Inside a 400 V plug, this part holds four terminal barrels in place and apart. Datum: the barrels' front shoulders.

The barrels are 10 mm in diameter and 16 long, on a 25 mm circle at 0, 90, 180 and 270° (earth). Each has two M4 screws, 5.5 and 12.5 mm behind the datum, pointing 85° off the radius. Their 6 mm heads travel out to 13.1 mm from the barrel's axis; they must stay captive, reachable by a 4 mm blade, and stop the barrel turning.

The barrels rest on posts of about 10.4 mm (phases) and 12.4 mm (earth). A central boss ends 4 mm behind the datum and takes a 3.5 x 25 screw, head 6.6 x 2.9 mm. The surrounding bore is 46.9 mm, but 45.4 mm from 3 mm behind the datum forward.

Cores up to 10 mm² enter from behind, and the earth entry must be recognisable. Plugging pushes back with 150 N. Keep 5.5 mm clearance and 6.3 mm creepage between poles. It must not fit the wrong way round. 200,000 a year.

The plugging force ends in one central screw, so the part must stay stiff under a standing load: PA6-GF30 V0, injection moulded. All pockets and channels open toward the front, so the mould pulls straight.

A plate 45.6 mm across and 2 mm thick carries four sleeves, whose 1.6 mm walls thin to about 1.2 mm at the open end through draft. Each pocket is 16.2 mm deep and 10.2 mm wide at its closed end, which leaves the barrel 0.2 mm of play there. Beside it runs a channel, 6.2 mm at its narrowest, that guides the screw heads, so the barrel can hardly turn. The slot for the blade is at most 4.6 mm wide and leaves lips of at least 0.7 mm over each side of a centred head.

The phase sleeves reach 3 mm over their posts. The earth post is too thick for that, so only one position fits. A pillar meets the boss and takes the screw's clamping force.

The core entries narrow to 5.2 mm like funnels. A raised collar marks the earth entry, and another shields the screw's head.

The model, in build123d:

```python
"""Carrier."""

from math import radians, tan
from build123d import *

DRAFT = 0.6
SLOPE = tan(radians(DRAFT))
PLAY = 0.2
EDGE = 0.5
PIN_CIRCLE = 25
PHASE_ANGLES, EARTH_ANGLE = (0, 90, 180), 270
POST_END = 14
BOSS_D = 7.6
BOSS_END = 18
BARREL_D = 10
BARREL_L = 16
WIRE_BORE = 5
SCREW_L = 8.4
SCREW_SKEW = 85
HEAD_D = 6
HEAD_H = 2.2
CARRIER_D, CARRIER_T, CARRIER_WALL, CORE_ENTRY, SLEEVE_LAP, DRIVER_SLOT = 45.6, 2, 1.6, 5.2, 3, 4.6
FIXING_HEAD_H = 2.9
FIXING_HOLE = 4.2
POCKET_L = BARREL_L + PLAY
CARRIER_L = POCKET_L + CARRIER_T
AT_POLES = [Rot(0, 0, angle) * Pos(PIN_CIRCLE / 2, 0) * Rot(0, 0, SCREW_SKEW) for angle in (*PHASE_ANGLES, EARTH_ANGLE)]
*AT_PHASES, AT_EARTH = AT_POLES
OUTWARD = (Align.MIN, Align.CENTER)


def behind(depth):
    """The plane across the axis at this depth behind a piece's origin."""
    return Plane.XY.offset(-depth)


def corners(sketch, *points):
    return [sketch.vertices().sort_by_distance(point)[0] for point in points]


def roots(part, depth):
    """The edges where posts and walls rise from the floor at this depth."""
    floor = part.faces().filter_by_position(Axis.Z, -depth - 0.01, -depth + 0.01).sort_by(SortBy.AREA)[-1]
    return floor.inner_wires().edges()


pocket, channel, reach = (BARREL_D + PLAY) / 2, HEAD_D + PLAY, (WIRE_BORE + PLAY) / 2 + SCREW_L + HEAD_H
flare = (POCKET_L + SLEEVE_LAP) * SLOPE
with BuildSketch() as sleeve:
    Circle(pocket + CARRIER_WALL)
    RectangleRounded(reach + CARRIER_WALL, channel + 2 * CARRIER_WALL, 3, align=OUTWARD)
    fillet(corners(sleeve, (pocket, pocket), (pocket, -pocket)), 1)
with BuildPart() as carrier:
    with BuildSketch(behind(POCKET_L)):
        Circle(CARRIER_D / 2)
    extrude(amount=-CARRIER_T)
    # The phase sleeves lap over their posts; the earth post is too thick for that, so the carrier fits one way only
    with BuildSketch(behind(POCKET_L)):
        with Locations(*AT_PHASES):
            add(sleeve.sketch)
    extrude(amount=POCKET_L + SLEEVE_LAP, taper=DRAFT)
    with BuildSketch(behind(POCKET_L)):
        with Locations(AT_EARTH):
            add(sleeve.sketch)
    extrude(amount=POCKET_L, taper=DRAFT)
    # Pillar for the fixing screw
    with BuildSketch(behind(POCKET_L)):
        Circle(BOSS_D / 2)
    extrude(amount=POCKET_L + POST_END - BOSS_END, taper=DRAFT)
    fillet(roots(carrier, POCKET_L), EDGE)
    # Pockets, channels in which the screw heads keep the barrels from turning, and lips that keep the screws in
    with BuildSketch(Plane.XY.offset(SLEEVE_LAP)):
        with Locations(*AT_POLES):
            Circle(pocket + flare)
            RectangleRounded(reach + flare, channel + 2 * flare, 1, align=OUTWARD)
            Rectangle(reach + 2 * CARRIER_WALL, DRIVER_SLOT, align=OUTWARD)
    extrude(amount=-POCKET_L - SLEEVE_LAP, taper=DRAFT, mode=Mode.SUBTRACT)
    # Funnels for the cores
    with BuildSketch(behind(POCKET_L)):
        with Locations(*AT_POLES):
            Circle(CORE_ENTRY / 2)
    extrude(amount=-CARRIER_T, taper=-25, mode=Mode.SUBTRACT)
    # Barrier round the head of the fixing screw, and a collar that tells the earth entry
    with BuildSketch(behind(CARRIER_L)):
        with Locations((0, 0), AT_EARTH):
            Circle(BOSS_D / 2 + CARRIER_WALL)
            Circle(BOSS_D / 2, mode=Mode.SUBTRACT)
    extrude(amount=-FIXING_HEAD_H)
    with BuildSketch():
        Circle(FIXING_HOLE / 2)
    extrude(amount=-CARRIER_L, taper=DRAFT, mode=Mode.SUBTRACT)

result = carrier.part
```
